- Lower half of a toy robot's left drive pod, made to look like a crawler track.
- Datum: the floor below the wheel axle, in the robot's centre plane. Sizes run outward, ahead and up.
- The upper half meets it at 26 up, over 48.2–81 out and from 25.7 behind to 84 ahead. Its screw posts, 73 out, end at 26 up (25.5 ahead) and 32 up (50 ahead).
- Wheel: 40 mm across, 67.5–76.5 out; it may wander 0.7 outward.
- Gearbox: 52.5–67.1 out, 25 high, along a line rising 10° forward from the axle at 20 up. Its motor, 23.5 wide with clips, passes the inner wall 53 ahead, 29.4 up.
- Roller: 20 mm across, 11 wide, on a 3 mm pin 70 ahead, 11.2 up, 65 out; load up to 3.8 N. Two fingers of the upper half end 12.8 up, over the pin's ends, and keep it down.
- At least 2 mm clear of the floor.
- Drops from 0.9 m; 100,000 a year.

This is a tub that carries things from below and shows a track outside. Black ABS, injection moulded with 1.9 mm walls, gives both in one piece. Everything inside points up, along the pull.

The sole runs 2.5 mm above the floor. Its wheel window is 10.6 mm wide: 0.4 mm beside the inner flank and 1.2 mm outside, where the wheel wanders by 0.7.

Three ribs, 1.3 mm thick, are cut to the gearbox's sloping underside, and a fourth stops it from sliding back. The inner wall has a 25.4 mm notch for the motor.

Two 1.5 mm cheeks hold the roller's pin fore and aft in notches that open upward, so roller and pin drop in together. The floor pushes the pin up, out of the notches, so the upper half's two fingers take that load.

Two screw wells rise from the sole to the upper half's posts, so the screws enter from below, out of sight.

Three tread grooves, 0.7 mm deep, lie across the heel. They undercut the pull, so a slide forms them.

CAD program (build123d, mm):

```python
"""Left track. The origin lies on the floor in the robot's centre plane, 18 mm behind the wheel axle; y points ahead, z up, and the left side is at negative x."""

import functools
import math
from build123d import *

WALL = 2
THIN = 1.6  # gear cases and ribs
DRAFT = 0.7  # ribs, bosses and bores
PLAY = 0.15  # between moulded pieces that only locate each other
SCREWS = {2.6: (2.0, 2.9, 5.4, 5.6), 2.2: (1.7, 2.4, 4.6, 4.7)}
WELL_WALL = 1.3
NEST = 0.8  # a boss stands this deep in the rim of its well
POD_IN, POD_OUT, POD_SEAM, POD_SOLE, POD_TOE = 48.2, 81, 26, 2.5, 102
POD_WALL = 1.9
AXLE_Y = 18
WHEEL_R = 20
WHEEL_W = 9
WHEEL_GAP_IN, WHEEL_GAP_OUT = 0.4, 1.2  # beside the wheel in the track's sole; the axle's end play and camber carry the tyre outward
HEEL_Y, HEEL_R = 15, 23.5
MOTOR_NOTCH = 25.4  # in the pod's inner wall
POD_SCREWS = [(73, 43.5, POD_SEAM), (73, 68, 32)]
ROLLER_R, ROLLER_W, ROLLER_CLEAR = 10, 11, 1.2
ROLLER_AT = (65, 88, ROLLER_R + ROLLER_CLEAR)
TREAD_Z = (8, 14, 20)
MODULE = 0.5
PINION = 15
GEAR = 39
MESH = MODULE * (PINION + GEAR) / 2
CASE_DEEP, CASE_R = 13, 12.5
CASE_X, CASE_RISE = 52.5, 10  # the wheel gearbox's motor face, and its slope
WHEEL_FROM = 15


def tan(degrees):
    return math.tan(math.radians(degrees))


def placed(frame, *point):
    """A point of a frame, in the coordinates that the frame stands in."""
    return (frame * Location(Vector(*point))).position


UP, DOWN, AHEAD, BEHIND, RIGHT, LEFT = map(Vector, [(0, 0, 1), (0, 0, -1), (0, 1, 0), (0, -1, 0), (1, 0, 0), (-1, 0, 0)])
WHEEL_CASE = Plane((CASE_X, AXLE_Y, WHEEL_R), (0, 1, tan(CASE_RISE)), RIGHT).location
WHEEL_AXES = [Vector(k * MESH, 0) for k in range(5)]  # axle, three compound gears, motor
MOTOR_AT = placed(WHEEL_CASE, WHEEL_AXES[-1])


def peg(tip, way, d, length, draft=DRAFT):
    """A round boss or core, d across at its tip, that points along way and widens toward its root."""
    return Solid.make_cone(d / 2 + length * tan(draft), d / 2, length, Plane(Vector(tip) - way * length, z_dir=way))


def rod(start, way, d, length):
    return Solid.make_cylinder(d / 2, length, Plane(Vector(start), z_dir=way))


def rib(xs, ys, zs, way, draft=DRAFT):
    """A rib or pocket that points along way: its sizes hold at that end, and it widens toward its root."""
    spans = [sorted(span) for span in (xs, ys, zs)]
    axis = [abs(v) for v in way].index(1)
    root, tip = spans.pop(axis)[:: round(sum(way))]
    (a0, a1), (b0, b1) = spans

    def ring(level, grow):
        corners = [(a0 - grow, b0 - grow), (a1 + grow, b0 - grow), (a1 + grow, b1 + grow), (a0 - grow, b1 + grow)]
        return Wire.make_polygon([(*corner[:axis], level, *corner[axis:]) for corner in corners])

    return Solid.make_loft([ring(root, abs(tip - root) * tan(draft)), ring(tip, 0)], ruled=True)


def about(middle, size):
    return middle - size / 2, middle + size / 2


def oblong(xs, ys, radius=0):
    return [(xs[0], ys[0], radius), (xs[1], ys[0], radius), (xs[1], ys[1], radius), (xs[0], ys[1], radius)]


def outline(corners, inset=0):
    """A closed line through corners (x, y, radius), moved inward by inset."""
    points = [Vector(corner[0], corner[1]) for corner in corners]
    sense = math.copysign(1, sum(a.cross(b).Z for a, b in zip(points, points[1:] + points[:1])))
    ends, arcs = [], []
    for k, corner in enumerate(corners):
        a, b = (points[k] - points[k - 1]).normalized(), (points[(k + 1) % len(points)] - points[k]).normalized()
        turn = math.atan2(a.cross(b).Z, a.dot(b))
        point = points[k] + UP.cross(a + b) * (sense * inset / (1 + a.dot(b)))
        radius = max(corner[2] - inset * sense * math.copysign(1, turn), 0.3) if any(corner[2:]) else 0
        reach = radius * math.tan(abs(turn) / 2)
        ends.append((point - a * reach, point + b * reach))
        arcs.append([Edge.make_three_point_arc(ends[-1][0], point + (b - a).normalized() * radius * (1 / math.cos(turn / 2) - 1), ends[-1][1])] if radius else [])
    return Wire([edge for k, arc in enumerate(arcs) for edge in (Edge.make_line(ends[k - 1][1], ends[k][0]), *arc)])


def drawn(corners, plane, start, end, inset=0, draft=DRAFT):
    """An outline extruded from one level over a plane to another, narrowing by its draft."""
    if not draft:
        return Solid.extrude(plane.offset(start) * Face(outline(corners, inset)), plane.z_dir * (end - start))
    return Solid.make_loft([plane.offset(start) * outline(corners, inset), plane.offset(end) * outline(corners, inset + abs(end - start) * tan(draft))], ruled=True)


def well(face, way, length, size=2.6):
    """The tube in which a screw's head lies; its rim takes the boss that meets it at face."""
    return peg(Vector(face) + way * NEST, way, SCREWS[size][3] + 2 * WELL_WALL, length + NEST)


def well_holes(face, way, length, size=2.6):
    _, clear, boss_d, head = SCREWS[size]
    face = Vector(face)
    return [peg(face - way * WALL, way, head, length), rod(face - way * (WALL + 1), way, clear, WALL + 2), peg(face, -way, boss_d + 2 * PLAY, NEST + 0.1, 10)]


def clipped(features, limit):
    return [solid for feature in features for solid in (feature & limit).solids()]


def off_plane(edges, axis, level):
    """The edges that don't lie in a plane across an axis."""
    return [edge for edge in edges if any(abs(tuple(edge @ t)[axis] - level) > 1e-4 for t in (0, 0.5, 1))]


def creases(part):
    """The edges at which two faces meet at an angle."""
    sides = {}
    for face in part.faces():
        for edge in face.edges():
            sides.setdefault(edge, []).append(face)
    return [edge for edge, faces in sides.items() if len(faces) == 2 and faces[0].normal_at(edge @ 0.5).dot(faces[1].normal_at(edge @ 0.5)) < 0.97]


@functools.cache
def pod_form(side, inset=0):
    """The right fender (side 1) or track (side -1)."""
    heel = HEEL_Y - math.sqrt(HEEL_R**2 - (POD_SEAM - WHEEL_R) ** 2)
    if side > 0:
        crown = WHEEL_R + HEEL_R
        profile = [(heel - 0.2, 20), (heel + 0.2, crown, 21), (HEEL_Y + 10, crown, 20), (HEEL_Y + 17, 39.5, 6), (39, 40.3, 10), (92, 54.7, 11), (POD_TOE - 0.3, 38, 12), (POD_TOE + 0.15, 20)]
    else:
        profile = [(heel - 0.2, 32), (heel + 0.4, POD_SOLE, 8), (POD_TOE - 5, POD_SOLE, 6), (POD_TOE - 0.4, 7.5, 6), (POD_TOE + 0.2, 32)]
    with BuildPart() as form:
        add(drawn(profile, Plane.YZ, POD_IN - 5, POD_OUT + 5, inset, 0))
        add(drawn(oblong((POD_IN, POD_OUT), (-30, 150)), Plane.XY, POD_SEAM - side * inset / 2, POD_SEAM + 40 * side, inset, 1), mode=Mode.INTERSECT)
        edges = off_plane(creases(form.part), 2, POD_SEAM - side * inset / 2)
        fillet(edges, (3 if side > 0 else 4.5) - inset)
    return form.part


def case_cradle(side):
    """The room that the wheel gearbox takes in the ribs of fender (side 1) and track (side -1)."""
    edge = [placed(WHEEL_CASE, x, side * (CASE_R + PLAY), 0) for x in (-CASE_R, 4 * MESH + CASE_R)]
    corners = [(p.Y, p.Z) for p in edge] + [(p.Y, POD_SEAM - side * 12) for p in reversed(edge)]
    return drawn(corners, Plane.YZ, POD_IN, POD_OUT, 0, 0) & rib((CASE_X - 0.05, CASE_X + CASE_DEEP + THIN + 0.05), (-20, 100), (POD_SEAM - side * 13, POD_SEAM + side * 20), UP * side, 0.55)


def case_ribs(side):
    """Three ribs across the wheel gearbox, and an end stop for its thrust: behind it in the track, ahead of it in the fender."""
    ends = (POD_SEAM, POD_SEAM + side * 35)
    lip = CASE_X + CASE_DEEP + THIN + 2
    middle = (AXLE_Y + 22.2, lip) if side > 0 else (POD_SCREWS[0][1], POD_SCREWS[0][0] - 2)  # in the track it runs into a screw's well
    ribs = [rib((POD_IN, reach), about(y, 1.3), ends, DOWN * side) for y, reach in ((AXLE_Y, lip - 3), middle, (AXLE_Y + 39, lip))]
    box = (WHEEL_CASE * outline(wheel_case_plan())).bounding_box()
    stop = rib(about(CASE_X + CASE_DEEP / 2, THIN), (box.max.Y + 0.1, 120) if side > 0 else (-20, box.min.Y - 0.2), ends, DOWN * side, 0.55)
    cradle, limit = case_cradle(side), pod_form(side, POD_WALL / 2)
    return [solid for part in clipped(ribs, limit) for solid in (part - cradle).solids()] + clipped([stop], limit)


def motor_notch(side):
    return rib((POD_IN - 1, POD_IN + POD_WALL + 0.5), about(MOTOR_AT.Y, MOTOR_NOTCH), (POD_SEAM - side, MOTOR_AT.Z + side * 10.5), UP * side)


def tread_bars():
    """The slide that sinks the treads into the heel."""
    bars = [rib(about((POD_IN + POD_OUT) / 2, 21), (-40, 2), about(z, 3.4), AHEAD, 1) for z in TREAD_Z]
    return Compound([bar - pod_form(-1, 0.7) for bar in bars])


@functools.cache
def make_track(treads=True):
    limit = pod_form(-1, POD_WALL / 2)
    x, y, z = ROLLER_AT
    window = (CASE_X + WHEEL_FROM - WHEEL_GAP_IN, CASE_X + WHEEL_FROM + WHEEL_W + WHEEL_GAP_OUT)
    with BuildPart() as track:
        add(pod_form(-1))
        add(pod_form(-1, POD_WALL), mode=Mode.SUBTRACT)
        add(case_ribs(-1))
        add([well(screw, UP, screw[2] - POD_SOLE - 1) for screw in POD_SCREWS])
        add([hole for screw in POD_SCREWS for hole in well_holes(screw, UP, 36)], mode=Mode.SUBTRACT)
        cheeks = [about(x + side * (ROLLER_W / 2 + 1.35), 1.5) for side in (-1, 1)]
        add(clipped([rib(xs, about(y, 10), (POD_SOLE, z + 3), UP) for xs in cheeks], limit))
        add(drawn([(y - 1.55, z - 1.5, 1.5), (y + 1.55, z - 1.5, 1.5), (y + 1.8, z + 4), (y - 1.8, z + 4)], Plane.YZ, x - 9, x + 9, 0, 0), mode=Mode.SUBTRACT)
        add([rib(about(x, ROLLER_W + 0.5), about(y, 2 * ROLLER_R - 0.6), (0, POD_SOLE + 6), DOWN), rib(window, about(AXLE_Y, 28), (0, POD_SOLE + 4), DOWN), motor_notch(-1)], mode=Mode.SUBTRACT)
        if treads:
            add(tread_bars(), mode=Mode.SUBTRACT)
    return track.part


def wheel_case_plan():
    return [(-CASE_R, -CASE_R, CASE_R - 0.2), (4 * MESH + CASE_R + 0.3, -CASE_R, 9), (4 * MESH + CASE_R + 0.3, CASE_R, 9), (-CASE_R, CASE_R, CASE_R - 0.2)]


part = make_track()

with BuildPart() as left:
    add(part)
    mirror(about=Plane.YZ, mode=Mode.REPLACE)

result = left.part
```
